A gear motor delivers its torque through this part at 30-36 rpm. All heights are from the outer tip.

The customer's crank fits a 7 mm shaft and is held by 3 mm pins through it at heights 5 and 10, at right angles. A brass bush of 7.0 bore supports it from 16 to 19. A plastic bearing of 3.1 bore supports the inner end from 25.8 inward, and its face also stops the shaft being pushed in. Between them, from 21.8 to 25.6, a plastic gear is to be moulded on; it must never slip or slide. A coil lies beyond 30.

Loads: 10 N sideways at height 5, 8 N either way along the axis and, when blocked, 220 N mm with a 25 N push on the gear's teeth. The outer end is visible and handled. We make 500,000 a year.

Everything here is round except two cross holes, so it is turned from free-cutting steel bar, cross-drilled in a jig and nickel-plated for the visible end.

The journal is 6.95 mm, 0.05 mm under the bush. At height 21.8 it steps down to 5 mm for the gear. This length is knurled, so the plastic locks into it against the 220 N mm, while the journal's step backs the gear. From 25.6 a 3 mm tail runs in the inner bearing and ends at 28.8, short of the coil.

The side load and a blocked gear together put up to 28 N on the tail. At its root that makes 28 × 1.7/2.65, some 18 MPa, so 3 mm is ample. The cross holes are countersunk to 5.2 mm on both sides, which guides the pins in and removes the burr. Both ends are chamfered, to enter crank and bearing easily.

CAD program (CadQuery, mm):

```python
"""Output shaft."""

from math import cos, radians, sin
import cadquery as cq

SHEET = 0.8
SHAFT_D, SHAFT_PLAY, SHAFT_OUT, SHAFT_CHAMFER = 7, 0.05, 16, 0.6
CROSS_D, CROSS_SINK = 3, 5.2  # for 3 mm pins, ISO 8752
CROSS_HOLES = ((5, -15), (10, -105))  # height above the tip, bearing
KNURL_D = 5  # a hidden diamond knurl, drawn plain
TAIL_D = 3
BUSH_H = 4.5
LIP_H = 0.3
SEAT_H = 3
GEAR_ROOM = 7.5
SHAFT_FLOAT = 0.2
Z_COVER = SHAFT_OUT + BUSH_H
Z_GEARS = Z_COVER + SHEET
Z_PLATE = Z_GEARS + GEAR_ROOM
Z_KNURL = Z_GEARS + LIP_H + SHAFT_FLOAT
Z_TAIL = Z_PLATE - SEAT_H - SHAFT_FLOAT


def polar(r, angle):
    return r * cos(radians(angle)), r * sin(radians(angle))


def turned(*points):
    """A body of revolution about z from (radius, height) points."""
    return cq.Workplane("XZ").polyline(points).close().revolve(360, (0, 0), (0, 1))


def shaft_profile():
    """(radius, height) from the tip to the tail."""
    r, tail, c = (SHAFT_D - SHAFT_PLAY) / 2, TAIL_D / 2, SHAFT_CHAMFER
    return [(r - c, 0), (r, c), (r, Z_KNURL), (KNURL_D / 2, Z_KNURL), (KNURL_D / 2, Z_TAIL), (tail, Z_TAIL), (tail, Z_PLATE - c / 2), (tail - c / 2, Z_PLATE)]


shaft = turned((0, 0), *shaft_profile(), (0, Z_PLATE))
for z, a in CROSS_HOLES:
    for side in a, a + 180:
        plane = cq.Plane(
            origin=(*polar((SHAFT_D - SHAFT_PLAY) / 2, side), z),
            xDir=(0, 0, 1),
            normal=(*polar(1, side), 0),
        )
        shaft = (
            shaft.copyWorkplane(cq.Workplane(plane))
            .pushPoints([(0, 0)])
            .cskHole(CROSS_D, CROSS_SINK, 90, depth=SHAFT_D / 2)
        )

result = shaft
```
